Two links of a robot arm meet face to face and are held by a ring in two halves. Design one half.

From the joint plane, each link has a rim 156 mm across and 4 mm thick. Behind it a flank, leaning 20° from the plane, falls to a neck of 144 mm. Walls stand 10.5 mm to each side of the plane. A rubber band goes over the ring: its bore is 183.2 mm, with beads of 181.2 mm bore between 8.7 and 10 mm on each side, and it should be stretched by 0.4 mm on the radius. Nothing may stand out beyond the band's seat.

Bending of 800 Nm, the shoulder drive's peak, tries to open the joint. Dowels help with the torque. A fitter must open it from outside with a hand key. Coolant gets in. Three joints an arm: 9,000 halves a year.

The ring must turn a pull round its rim into a squeeze across the joint, so its groove has the same 20° flanks as the links. It stays 0.5 mm clear of rim and neck, so all force goes into the flanks.

Bending asks 2 × 800 / 0.075 = 21.3 kN. Two M6 at 10 kN give π × 10 / tan 28.5° = 58 kN with friction of 0.15.

Each half has a screw hole at one end and a thread at the other, so two of the same piece make a pair. The screw head sinks into a 12 mm slot that opens outward for the key. A 2 mm gap between the halves leaves travel for tightening.

I turn it as a full ring in 6061, 184 mm across and 20 mm wide, then slit and drill it. This gives true flanks without a forging die. Steps at both edges take the band's beads.

The part in build123d (millimetres):

```python
"""Large clamp half."""

import math
from dataclasses import dataclass
from functools import cache
from build123d import *

WRIST_2_OFFSET = 159.3
WRIST_BRANCH = 72
LEAD_IN = 0.5
STOUT_WIRE, HEAVY_WIRE, LIGHT_WIRE = 3.8, 3.2, 2.2  # 10, 12 and 16 AWG
THIN_WIRE = 1.2
WIRE_BEND = 3.2
LCC50, MR60, MR30 = (22, 10, 32), (20.5, 8, 30), (12, 5.2, 17)
THREADS = {2: (0.4, 2.4, 3.8, 1.5), 2.5: (0.45, 2.9, 4.5, 2), 3: (0.5, 3.4, 5.5, 2.5), 4: (0.7, 4.5, 7, 3), 5: (0.8, 5.5, 8.5, 4),
           6: (1, 6.6, 10, 5), 8: (1.25, 9, 13, 6), 10: (1.5, 11, 16, 8), 12: (1.75, 13.5, 18, 10)}
JOINT_SIZES = dict(
    name=("Large", "Medium", "Small"),
    radius=(94, 78, 54),
    branch_z=(120, 102, WRIST_2_OFFSET - WRIST_BRANCH),
    branch_x=(116, 102, WRIST_BRANCH),
    overhang=(98, 81, 59),  # from the branch's axis to the cover
    blend=(18, 14, 10),
    cover_h=(7, 7, 6),
    cover_rim=(17, 16, 12),
    cover_bevel=(11, 10, 8),
    cover_screw=(4, 4, 3),
    cover_screws=(6, 6, 6),  # close enough to keep the gasket squeezed between them
    cover_bolt_r=(84, 69, 46.5),
    band_t=(2, 1.5, 1.5),
    clamp_w=(20, 18, 14),
    wall=(6, 5, 4),
    end_wall=(11, 9, 5),  # leads the arm's moment from a V flange into the shell
    rib_t=(10, 8, 5),  # carries the drive
    rim_r=(78, 65, 42.5),  # V flange
    rim_t=(4, 3.5, 3),
    neck_r=(72, 60.5, 39),
    pilot_r=(68.5, 58.5, 36),
    throat_r=(52, 40, 25),  # cable way through a coupling
    dowel=(8, 6, 4),
    dowel_l=(20, 16, 10),  # stands out by its diameter
    clamp_screw=(6, 5, 4),
    clamp_screw_l=(20, 16, 16),
    clamp_bolt_r=(85.5, 71, 47.5),
    clamp_seat=(7, 6, 7),
    clamp_slot=(12, 12, 8),  # for the screw's head
    flange_t=(26, 22, 17),  # output flange
    gear=(40, 32, 20),  # catalogue size of the hat-type strain wave gear
    ratio=(120, 100, 100),  # with the ring as the output, the joint gets one more
    pitch_r=(51, 40.5, 25.5),
    ring_r=(67.5, 55, 35),  # circular spline
    ring_h=(22, 17, 10),
    ring_bolt_r=(61, 50, 31),
    race_r=(70, 58, 36.5),  # crossed roller bearing
    race_h=(28, 22, 16),
    roller=(6.4, 5.2, 4),
    outer_r=(85, 71, 45),
    lip_r=(70, 57.5, 37.5),  # under the output seal
    lip_w=(12, 10, 8),
    lip_seat_r=(87.5, 72.5, 47.5),
    outer_bolt_r=(79, 66, 42),
    hat_t=(4, 3, 3),  # flexspline's flange
    gear_screw=(6, 5, 3),
    flange_screw_l=(60, 40, 30),
    drive_screw_l=(35, 30, 20),
    unit_screw=(4, 3, 2.5),  # holds the drive together and clocks it in the rib
    unit_screw_l=(20, 20, 16),
    cord=(1.5, 1.5, 1),  # O-rings of the gear
    carrier_r=(66, 59, 37),
    carrier_t=(8, 7, 5),
    stator_r=(57.5, 51, 31),
    stator_h=(60, 40, 29),
    winding_h=(7, 5, 4),  # end turns
    trough_h=(0, 0, 2),  # in the bearing shield, for the end turns
    air_gap_r=(38, 37.5, 20.5),
    rotor_dish=(0, 10, 0),  # depth of the hollow in each face of the rotor
    bearing=(6809, 6807, 6805),
    seat_r=(22.5, 17.5, 12.5),
    bearing_r=(29, 23.5, 18.5),
    hub_r=(24, 19, 14),  # under wave generator and rotor
    hub_press=(0.03, 0.025, 0.02),  # on the radius
    land_r=(26, 21, 16),  # under the lip seal
    seal_r=(34, 27.5, 21),
    shaft_bore_r=(17.5, 13, 9.5),
    tube_r=(14, 11, 9),  # cable tube
    tube_bore_r=(10, 8, 6.5),  # the plugs pass through it
    tube_seat_r=(12.5, 10, 8.5),
    nose_r=(12.5, 10, 8),  # the tube's threaded end
    key_l=(14, 10, 9),  # straight sides of the flange's slot for the tube's two flats
    tube_nut=(30, 24, 19),  # across flats
    tube_bearing=(6705, 6704, 6703),
    tube_bearing_r=(16, 13.5, 11.5),
    brake_r=(50, 41, 29.5),
    brake_h=(20, 18, 14),
    brake_screw_l=(25, 25, 20),
    plate_screw=((4, 45), (4, 45), (3, 40)),
    plate_hole=(4.5, 4.5, 3.6),
    wire=(HEAVY_WIRE, HEAVY_WIRE, LIGHT_WIRE),  # of the bus in the branch
    tube_wire=(HEAVY_WIRE, LIGHT_WIRE, LIGHT_WIRE),
    motor_wire=(STOUT_WIRE, HEAVY_WIRE, LIGHT_WIRE),
    branch_plugs=((50, 40), (40, 30), (23, 30.5)),  # radii of power plug and signal plug; all pins lie outside the encoder's ring
    tube_plugs=((46, 52), (45, 36), (30.5, 23)),
    side_r=(77, 66, 47.2),  # where the bus passes down beside the drive
    lead_r=(53.5, 47, 26.5),  # where the leads leave the winding
    motor_plug=(LCC50, MR60, MR30),
    motor_plug_r=(55.5, 49.5, 33.5),
    notch_r=(50.5, 45.5, 29.4),  # where the motor's leads leave the encoder plate
    notch_w=(24, 24, 16),
    bridge_r=(37, 35, 23.5),
    pad=((14, 70), (8, 40), (8, 28)),  # under the bridge
    rated=(770, 320, 64),  # N m
    peak=(800, 433, 107),  # N m
    speed=(120, 150, 210),  # degrees a second
)
V_ANGLE = 20
CLAMP_GAP = 2
COUPLING_CORD = 1
SLOT_TRAVEL = 0.8
BEARING_W = 7
SPRING_ROOM = 1
SNAP_GROOVE_W = 1.6
KEY_H = 2.5  # the tube's flats lie this deep in the flange
SLIDE_W, SLIDE_T = 5, 1.5
STRETCH = 0.4  # of a band on its clamp
BEAD_W, BEAD_H = 1.5, 1  # two beads keep a band on its clamp
SHIELD_PILOT = 2
ENCODER_ROOM, ENCODER_H, ENCODER_WEB, PLATE_T = 7, 5, 2.4, 4
READER = (8, 20, 14)  # depth, width, screw spacing
BOARD_T, THERMAL_PAD_T = 1.6, 1
COVER_WALL = 2.5
COVER_FIELD = 0.6


class Size:
    """One column of JOINT_SIZES, and the stations along the axis that follow from it."""

    def __init__(self, column):
        vars(self).update({name: row[column] for name, row in JOINT_SIZES.items()})
        self.root_t = self.rim_t + (self.rim_r - self.neck_r) * math.tan(math.radians(V_ANGLE))
        self.neck_z = self.clamp_w / 2 + 0.5
        self.clamp_r = self.radius - self.band_t
        self.clamp_slot_r = self.clamp_bolt_r + (self.clamp_slot - THREADS[self.clamp_screw][2] - 1) / 2
        self.band_r = self.clamp_r - STRETCH
        self.rebate_r = self.clamp_r - SLIDE_T
        self.rebate_z = self.neck_z + SLIDE_W
        self.end_wall_z = self.neck_z + self.end_wall
        self.foam_r = self.throat_r + 2
        self.lip_z = self.neck_z + 1.5 + self.lip_w
        self.spring_z = self.flange_t - BEARING_W - SPRING_ROOM
        self.end_z = self.branch_z + self.overhang
        self.cover_ceiling = self.cover_h - COVER_WALL - COVER_FIELD / 2
        self.race_z = self.flange_t + self.ring_h + 1
        self.roller_z = self.race_z + self.race_h / 2
        self.hat_z = self.race_z + self.race_h
        self.carrier_z = self.hat_z + self.hat_t
        self.rib_z = self.carrier_z + self.carrier_t
        self.stator_z = self.rib_z + 1
        self.stack_z = self.stator_z + self.winding_h
        self.stack_h = self.stator_h - 2 * self.winding_h
        self.shield_z = self.stator_z + self.stator_h + 1 + SHIELD_PILOT - self.trough_h
        self.trough = (self.air_gap_r - 0.5, self.stator_r - 1.5)
        self.brake_z = self.shield_z + BEARING_W
        self.hub_z = self.brake_z + SNAP_GROOVE_W
        self.disc_z = self.brake_z + self.brake_h - 4
        self.plate_z = self.brake_z + self.brake_h + ENCODER_ROOM
        self.plate_top = self.plate_z + PLATE_T
        self.motor_ring_z = self.plate_z - 1 - ENCODER_H
        self.output_ring_z = self.plate_top + 1
        self.snap_zs = (self.brake_z, self.motor_ring_z + ENCODER_WEB)
        self.board_z = self.plate_top + ENCODER_ROOM
        self.board_top = self.board_z + BOARD_T
        self.pad_z = self.board_z - THERMAL_PAD_T
        self.post_r = (self.stator_r + self.carrier_r) / 2
        self.brake_bolt_r = self.brake_r - 3.5
        self.encoder_r = self.seat_r + 5.5
        self.reader_r = self.encoder_r + 0.4 + READER[0] / 2
        self.flat_r = self.seat_r - 1.4
        self.thin_r = self.carrier_r - 1.5
        self.plug_r = self.thin_r - 2 * WIRE_BEND * THIN_WIRE
        self.key_r = self.nose_r + 0.1
        self.key_z = self.spring_z - KEY_H
        self.ring_seal_r = self.pitch_r + 1.5 + self.cord / 2
        self.hat_seal_r = self.race_r + 1.5 + self.cord / 2
        self.coupling_seal_r = self.pilot_r + COUPLING_CORD / 2


LARGE, MEDIUM, SMALL = SIZES = [Size(k) for k in range(3)]


@dataclass
class Holes:
    """A pattern of like holes. Each place lies at a mouth, with its z pointing out of the metal."""

    name: str
    places: list
    d: float
    depth: float
    kind: str = "drill"  # or tap, ream, slot
    through: bool = False
    counterbore: tuple = None
    countersink: float = 0
    fine: float = 0
    travel: float = SLOT_TRAVEL  # between a slot's centres, along the place's x

    @property
    def pitch(self):
        return self.fine or THREADS[self.d][0]

    @property
    def core(self):
        return round(self.d - self.pitch, 2)

    @property
    def core_depth(self):
        return self.depth + (0 if self.through else 3 * self.pitch)


@cache
def slot_room(travel, width, depth):
    """What a slot takes away below its mouth, with the lead-in."""
    with BuildPart() as room:
        with BuildSketch(Plane.XY.offset(-LEAD_IN)):
            SlotCenterToCenter(travel, width + 2 * LEAD_IN)
        extrude(amount=2 * LEAD_IN)
        chamfer(room.edges().group_by(Axis.Z)[0], LEAD_IN)
        extrude(room.faces().sort_by(Axis.Z)[0], depth - LEAD_IN)
    return room.part


def drill(patterns):
    """Cuts hole patterns in the part being built."""
    for holes in patterns:
        if holes.kind == "slot":
            room = slot_room(holes.travel, holes.d, holes.depth + 0.5 * holes.through)
            with Locations(*holes.places):
                add(room, mode=Mode.SUBTRACT)
            continue
        steps = [(holes.d, holes.depth + 0.5 * holes.through)]
        if holes.kind == "tap" and not holes.through:
            steps.append((holes.core, holes.core_depth))
        if holes.counterbore:
            steps.append(holes.counterbore)
        with Locations(*holes.places):
            for d, depth in steps:
                Cylinder(d / 2, depth, align=BELOW, mode=Mode.SUBTRACT)
        if holes.countersink:
            mouth = holes.countersink / 2 + 0.5
            with Locations(*[place * Pos(0, 0, 0.5) for place in holes.places]):
                Cone(1, mouth, mouth - 1, align=BELOW, mode=Mode.SUBTRACT)


BELOW = (Align.CENTER, Align.CENTER, Align.MAX)


def clearance(thread):
    return THREADS[thread][1]


def chamfered(corners):
    """The points of a closed outline; a corner (r, z, c) is broken by c."""
    points = []
    for before, here, after in zip(corners[-1:] + corners, corners, corners[1:] + corners[:1]):
        if len(here) == 2:
            points.append(here)
            continue
        for other in (before, after):
            share = here[2] / math.dist(here[:2], other[:2])
            points.append((here[0] + (other[0] - here[0]) * share, here[1] + (other[1] - here[1]) * share))
    return points


def half_section(corners, plane=Plane.XZ):
    with BuildSketch(plane) as sketch:
        with BuildLine():
            Polyline(*chamfered(corners), close=True)
        make_face()
    return sketch.sketch


def facing_back(corners, z):
    """The same run of corners at the far end of a piece of length z."""
    return [(c[0], z - c[1], *c[2:]) for c in reversed(corners)]


def clamp_outline(s):
    slope, half = math.tan(math.radians(V_ANGLE)), s.clamp_w / 2
    flank = [(s.rim_r + 0.5, s.rim_t - 0.5 * slope), (s.neck_r + 0.5, s.root_t - 0.5 * slope), (s.neck_r + 0.5, half, LEAD_IN),
             (s.clamp_r - BEAD_H, half, 0.3), (s.clamp_r - BEAD_H, half - BEAD_W), (s.clamp_r, half - BEAD_W, 0.3)]
    return flank + facing_back(flank, 0)


def clamp_holes(s):
    mouth = lambda side: [Pos(side * s.clamp_bolt_r, CLAMP_GAP / 2, 0) * Rot(90, 0, 0)]
    return [Holes("screw hole", mouth(1), clearance(s.clamp_screw), s.clamp_seat - CLAMP_GAP / 2, through=True),
            Holes("screw thread", mouth(-1), s.clamp_screw, s.clamp_screw_l - s.clamp_seat + 1.5, "tap")]


@cache
def make_clamp_half(s):
    with BuildPart() as half:
        revolve(half_section(clamp_outline(s)), Axis.Z, 180)
        split(bisect_by=Plane.ZX.offset(CLAMP_GAP / 2))
        with BuildSketch(Plane.ZX.offset(s.clamp_seat)):
            with Locations((0, s.clamp_slot_r + 10)):
                SlotCenterToCenter(20, s.clamp_slot, rotation=90)
        extrude(amount=s.radius, mode=Mode.SUBTRACT)
        drill(clamp_holes(s))
    return half.part


result = make_clamp_half(LARGE)
```
